A drone's power electronics live in its tail, between two plates 35 mm apart. Heights count from the lower plate and x forward from the thrust centre. Posts of 6 mm stand at (-40, ±20) and (-93, ±15); an antenna holder takes the top 8 mm round the rear pair. A power board, 32 x 30 mm, has its top at height 12.6 and must go in from below with thick leads already on. A regulator, 32 x 21 mm, has its underside at 24 and goes in from above. Both centre on x = -72, with screws 12.5 mm before and behind. The housing also holds two capacitors, 12.5 x 20 mm, whose rear ends must be able to vent, and two 10.2 x 5.2 mm outlets reached from behind. M3 screws come down through the upper plate at (-63, ±15). The parts run warm. 200 a year.

The two boards enter from opposite sides, so the housing is open above and below, with a frame between. Printed PA12 suits such a frame at 200 a year and insulates the boards.

- Two bosses, 11.4 mm long, carry both boards: the power board screws up against their lower ends and the regulator down on their upper ends. Bars 2 mm thick tie them to the 1.6 mm side walls.
- Collars with 6.4 mm bores locate the housing on the posts. The rear ones stop at 27 mm, under the antenna holder.
- The capacitors lie one above the other in 13.2 mm cups on a rib as tall as the walls. An 8 mm hole behind each lets it vent. Only 0.8 mm of wall separates the cups, so I rely on glue as well. A 12.5 mm capacitor may measure 13 mm over its sleeve, 0.3 mm more than a 12.7 mm cup would take. The cups' centres lie at 13 and 27 mm, which leaves the 0.8 mm wall.
- The outlets point aft and 35° up, where a plug reaches them easily.
- Two heat-set inserts take the screws from above, and windows in the side walls let warm air out.
- The walls, front collars and rib are 34.6 mm tall, which leaves 0.4 mm of play between the plates: at the full 35 mm, a print 0.3 mm over size would hold them off the posts. The play lies under the housing, since the two screws hold it up against the upper plate.

The model, in CadQuery:

```python
"""Tail housing. The power board goes in from below with its leads already on, and the regulator from above."""

import cadquery as cq

M3_CLEAR = 3.2
INSERT_D, INSERT_L = 4, 4  # M3 heat-set insert
PLATE_T = 3
SOLE, LANDING_T = 2, 4
BATTERY_Z = SOLE + LANDING_T
BATTERY_H = 45
PAD_T, SLIDE_PLAY = 1, 0.3
SLIDE_Z = BATTERY_Z + BATTERY_H + PAD_T
FLOOR_Z = SLIDE_Z + PLATE_T + SLIDE_PLAY
BAY_Z, BAY_H = FLOOR_Z + PLATE_T, 35
FLOOR_PLAY = 0.4  # under the housing, as a print may come out 0.3 over size
TAIL_X = -99
BODY_W = 38
REAR_POST = (-40, 20)
TAIL_POST = (-93, 15)
TAIL_SCREW = (-63, 15)
WALL, COLLAR_R, POST_BORE = 1.6, 4.8, 6.4
SHELF_T = 2
BOSS_R = 2.75
PILOT = 1.7
TAIL_BAY_X = -72
HOLDER_H = 8
BOARD_T = 1.6
BOARD_SCREW_X = 12.5
POWER_Z = BAY_Z + 11
TAIL_BOARD_Z = BAY_Z + 24
CROSSBAR_Z = 19
CAN_D, CAN_PLAY = 12.5, 0.7  # a can may measure 13 over its sleeve
CAN_L = 20
CAN_X = -54
CAN_HEIGHTS = (13, 27)
OUTLET_AT, OUTLET_TILT, OUTLET_Y, OUTLET_SIZE = (-101, BAY_Z + 8), 35, 4.5, (10.2, 5.2)  # XT30 socket
ON_BASE = (True, True, False)


def both(*points):
    """Each point, and its mirror image across the centre line."""
    return [(x, side * y) for x, y in points for side in (-1, 1)]


OUTLET_PLACE = cq.Plane.named("XY", (OUTLET_AT[0], 0, OUTLET_AT[1] - BAY_Z)).rotated((0, OUTLET_TILT - 90, 0))

low, wall_y = BAY_H - HOLDER_H, (BODY_W - WALL) / 2
under, over, cup = POWER_Z + BOARD_T - BAY_Z, TAIL_BOARD_Z - BAY_Z, (CAN_D + CAN_PLAY) / 2

housing = (
    cq.Workplane("XY")
    .pushPoints(both(((TAIL_POST[0] + REAR_POST[0]) / 2, wall_y)))
    .rect(REAR_POST[0] - TAIL_POST[0], WALL)
    .extrude(BAY_H)
)

# vents
vents = (
    cq.Workplane("XZ")
    .pushPoints([(TAIL_BAY_X - 5, CROSSBAR_Z + 3), (TAIL_BAY_X + 5, CROSSBAR_Z - 2)])
    .rect(8, 12)
    .extrude(BODY_W, both=True)
    .edges("|Y")
    .fillet(1.5)
)
housing = housing.cut(vents)

# room for the antenna holder
housing = housing.cut(
    cq.Workplane("XY", origin=(TAIL_POST[0], 0, low)).box(
        2 * COLLAR_R + 0.6, 2 * BODY_W, HOLDER_H, centered=ON_BASE
    )
)

housing = (
    housing
    .union(cq.Workplane("XY").pushPoints(both(REAR_POST)).circle(COLLAR_R).extrude(BAY_H))
    .union(cq.Workplane("XY").pushPoints(both(TAIL_POST)).circle(COLLAR_R).extrude(low))
    .union(cq.Workplane("XY", origin=(TAIL_X + 2.5, 0, 0)).box(WALL, 2 * TAIL_POST[1], low, centered=ON_BASE))
)

# a cup for each capacitor, on a rib as tall as the walls
can_mid = sum(CAN_HEIGHTS) / 2
rib = cq.Workplane("YZ", origin=(CAN_X - WALL, 0, 0)).center(0, BAY_H / 2).rect(WALL, BAY_H).extrude(CAN_L)
cups = (
    cq.Workplane("YZ", origin=(CAN_X - WALL, 0, 0))
    .center(0, can_mid)
    .slot2D(CAN_HEIGHTS[1] - CAN_HEIGHTS[0] + 2 * (cup + 1.2), 2 * (cup + 1.2), 90)
    .extrude(CAN_L)
)
strut = cq.Workplane("XY", origin=(TAIL_BAY_X + BOARD_SCREW_X, 0, can_mid)).box(
    CAN_X - TAIL_BAY_X - BOARD_SCREW_X, 5, 5, centered=(False, True, True)
)
can_places = cq.Workplane("YZ", origin=(CAN_X, 0, 0)).pushPoints([(0, z) for z in CAN_HEIGHTS])
housing = (
    housing.union(rib)
    .union(cups)
    .union(strut)
    .cut(can_places.circle(cup).extrude(CAN_L))
    .cut(can_places.circle(4).extrude(-WALL))  # for the can's safety vent
)

board_screws = [(TAIL_BAY_X - BOARD_SCREW_X, 0), (TAIL_BAY_X + BOARD_SCREW_X, 0)]
bosses = cq.Workplane("XY", origin=(0, 0, under)).pushPoints(board_screws)
crossbars = (
    cq.Workplane("XY", origin=(0, 0, CROSSBAR_Z))
    .pushPoints(board_screws)
    .rect(2 * BOSS_R + 0.5, 2 * wall_y)
    .extrude(SHELF_T)
)
housing = (
    housing.union(bosses.circle(BOSS_R).extrude(over - under))
    .union(crossbars)
    .cut(bosses.circle(PILOT / 2).extrude(over - under))
)

screws = cq.Workplane("XY", origin=(0, 0, BAY_H)).pushPoints(both(TAIL_SCREW))
housing = (
    housing.union(screws.circle(3.8).extrude(-6))
    .cut(screws.circle(INSERT_D / 2).extrude(-INSERT_L))
    .cut(screws.circle(M3_CLEAR / 2).extrude(-6))
)

outlet = (
    cq.Workplane(OUTLET_PLACE)
    .workplane(offset=2)
    .rect(OUTLET_SIZE[0] + 3, 2 * OUTLET_Y + OUTLET_SIZE[1] + 4)
    .extrude(-7)
)
sockets = (
    cq.Workplane(OUTLET_PLACE)
    .workplane(offset=-3)
    .pushPoints(both((0, OUTLET_Y)))
    .rect(OUTLET_SIZE[0] + 0.5, OUTLET_SIZE[1] + 0.5)
    .extrude(20)
)
socket_backs = (
    cq.Workplane(OUTLET_PLACE)
    .pushPoints(both((0, OUTLET_Y)))
    .rect(OUTLET_SIZE[0] - 1.5, OUTLET_SIZE[1] - 1.5)
    .extrude(-12)
)
housing = housing.union(outlet).cut(sockets).cut(socket_backs)

# the whole underside stays clear of the floor plate
housing = housing.cut(
    cq.Workplane("XY", origin=(0, 0, FLOOR_PLAY)).rect(4 * -TAIL_X, 2 * BODY_W).extrude(-5)
)
housing = housing.cut(
    cq.Workplane("XY").pushPoints(both(REAR_POST, TAIL_POST)).circle(POST_BORE / 2).extrude(2 * BAY_H, both=True)
)

result = housing
```
